The whole drive unit hangs from this part, which also holds the front bearing of the output shaft. Positions run from the mounting face, positive toward the customer's machine.

- Mounting face, fixed by the 60 mm gearhead pattern: pilot 40 h7, 3 high; four M5 on a 52 mm circle.
- Bearing 17 x 40 x 12 from -13.5 to -1.5, located both ways, its end play taken out with a 0.3 mm shim on the gear side.
- Gear housing: 60 mm outside, bore 49.4, end face at -13. It has eight M2.5 threads on a 26.8 mm radius, each 22.5° from an M5 hole, and a 2.2 mm clocking hole at radius 27.3, midway between two M5 holes.
- A rotating carrier ends at -17.2.
- Loads: 810 N radial and 230 N axial at the bearing; 12.7 Nm reaction torque.
- Stay within 62 mm diameter. 2,000 a year.

Pilot, face, bearing seat and rear spigot must share one axis, so I turn them in a single chucking from 6061-T6 bar and drill afterwards.

The 40 mm seat runs in from the gear side to a lip of 35 mm bore, which takes outward thrust. A circlip groove behind the bearing, with room for the shim, takes inward thrust. The spigot is 0.02 mm under the housing's bore: it slips in, so nothing squeezes the seat. It stops 0.5 mm short of the carrier.

The part between the faces is 13 mm thick, enough for M5 threads 8 mm deep. The eight M2.5 screws sink into 4.7 mm counterbores between them. At about 1.5 kN each and a friction of 0.1 they hold 8 x 1,500 x 0.1 x 0.027 = 32 Nm by friction, against 12.7. Only 0.85 mm of metal stands outside each counterbore. A 2 mm dowel hole sets the angle.

The part in FreeCAD (millimetres):

```python
"""Output flange. z runs toward the customer's machine, and the mounting face is at z = 82."""

import math

import FreeCAD as App
import Part
from FreeCAD import Vector

LEAD = 0.3  # lead-in chamfer
REGISTER = 0.02  # the spigot is this much under the housing's bore: H7/g6
PITCH = {2: 0.4, 2.5: 0.45, 3: 0.5, 4: 0.7, 5: 0.8}
CLEAR = {2: 2.4, 2.5: 2.7, 3: 3.4, 4: 4.5}
BEARINGS = {"608": (8, 22, 7), "6000": (10, 26, 8), "6003": (17, 35, 10), "6203": (17, 40, 12), "6904": (20, 37, 9)}
CLIPS = {7: (6.7, 0.8, 1.4, 2.5), 10: (9.6, 1, 1.8, 3.3), 17: (16.2, 1, 2.3, 3.8),  # DIN 471
         26: (27.2, 1.2, 2.8, 3.8), 35: (37, 1.5, 3.4, 5.4), 40: (42.5, 1.75, 3.9, 5.8)}  # DIN 472
CLIP_PLAY = 0.1
BLOCK = 60
SPIGOT_END = 44.5
DOWEL_D = 2
DOWEL_LENGTH = 8
PIN_LENGTH = 19.8
CARRIER_AT = SPIGOT_END + 0.5
CARRIER_END = CARRIER_AT + PIN_LENGTH
RING_END = 69
FACE_AT = 82
OUT_PILOT_D, OUT_PILOT_H = 40, 3  # output face of the 60 mm gearhead pattern: pilot 40 h7
OUT_HOLE_CIRCLE, OUT_THREAD = 52, 8  # four M5
FLANGE_AT, FLANGE_SPIGOT_D, DOWEL_R, DOWEL_ANGLE = CARRIER_END + 0.5, 49.4, 27.3, 180
FLANGE_SCREW = 2.5
FLANGE_SCREW_COUNT = 8
FLANGE_SCREW_R = 26.8
FLANGE_SCREW_AT = 76
FLANGE_CBORE = 4.7
OUT_SEAT_D, OUT_SEAT_W = BEARINGS["6203"][1:]
OUT_BEARING_AT = 68.5
OUT_LIP_D = 35
OUT_CLIP_AT = OUT_BEARING_AT + OUT_SEAT_W
OUT_SHIM = 0.3


def polar(r, angle):
    return r * math.cos(math.radians(angle)), r * math.sin(math.radians(angle))


def contour(start, *lands, bore=False):
    """(radius, z) points of a stepped round from its lands (diameter, end[, chamfer]), with every outer corner chamfered."""
    points, way = [], -1 if bore else 1
    for k, (d, end, *size) in enumerate(lands):
        lead = size[0] if size else LEAD
        cuts = [min(lead, max(way * (d - lands[j][0]) / 2, 0)) if 0 <= j < len(lands) else lead for j in (k - 1, k + 1)]
        corners = [(d / 2 - way * cuts[0], start), (d / 2, start + cuts[0]), (d / 2, end - cuts[1]), (d / 2 - way * cuts[1], end)]
        points += corners
        start = end
    return [p for p, q in zip(points, [None] + points) if q is None or math.hypot(p[0] - q[0], p[1] - q[1]) > 1e-6]


def turn(outer, inner):
    """Revolves an outer contour, less an inner one, about z."""
    points = [Vector(r, 0, z) for r, z in outer + inner[::-1]]
    section = Part.Face(Part.makePolygon(points + points[:1]))
    return section.revolve(Vector(0, 0, 0), Vector(0, 0, 1), 360)


def ring(outside, inside, start, end):
    return turn([(outside / 2, start), (outside / 2, end)], [(inside / 2, start), (inside / 2, end)])


def clip_groove(seat, face, way):
    """(diameter, from, to) of a circlip's groove: from face it runs the clip's thickness and play, up if way is 1 and down if it is -1."""
    d, thickness = CLIPS[seat][:2]
    return (d, *sorted((face, face + way * (thickness + CLIP_PLAY))))


def groove(shape, d, start, end, seat):
    return shape.cut(ring(*sorted((d, seat + (1 if seat > d else -1)), reverse=True), start, end))


def holes(shape, z, places, d, depth, way=-1):
    """Holes that run from height z, up if way is 1 and down if it is -1."""
    return shape.cut([Part.makeCylinder(d / 2, depth, Vector(x, y, z), Vector(0, 0, way)) for x, y in places])


def drill_depth(size, thread):
    return thread + 2 * PITCH[size]


def tapped(shape, z, places, size, thread):
    """Blind threads, with the core hole that runs on below them."""
    shape = holes(shape, z, places, size, thread)
    return holes(shape, z, places, size - PITCH[size], drill_depth(size, thread))


DOWEL, DOWEL_HOLE = polar(DOWEL_R, DOWEL_ANGLE), DOWEL_LENGTH / 2
FLANGE_SCREWS = [polar(FLANGE_SCREW_R, (k + 0.5) * 360 / FLANGE_SCREW_COUNT) for k in range(FLANGE_SCREW_COUNT)]
FLANGE_OUTER = contour(FLANGE_AT, (FLANGE_SPIGOT_D - REGISTER, RING_END, 0.5), (BLOCK, FACE_AT), (OUT_PILOT_D, FACE_AT + OUT_PILOT_H))
FLANGE_INNER = contour(FLANGE_AT, (OUT_SEAT_D, OUT_CLIP_AT), (OUT_LIP_D, FACE_AT + OUT_PILOT_H), bore=True)
FLANGE_GROOVE = clip_groove(OUT_SEAT_D, OUT_BEARING_AT - OUT_SHIM + CLIP_PLAY, -1)
OUT_HOLES = [polar(OUT_HOLE_CIRCLE / 2, 45 + 90 * k) for k in range(4)]

flange = turn(FLANGE_OUTER, FLANGE_INNER)
flange = groove(flange, *FLANGE_GROOVE, OUT_SEAT_D)
flange = tapped(flange, FACE_AT, OUT_HOLES, 5, OUT_THREAD)
flange = holes(flange, FACE_AT, FLANGE_SCREWS, FLANGE_CBORE, FACE_AT - FLANGE_SCREW_AT)
flange = holes(flange, FACE_AT, FLANGE_SCREWS, CLEAR[FLANGE_SCREW], FACE_AT - RING_END)
flange = holes(flange, RING_END, [DOWEL], DOWEL_D, DOWEL_HOLE, way=1)

result = flange
Part.show(result)
```
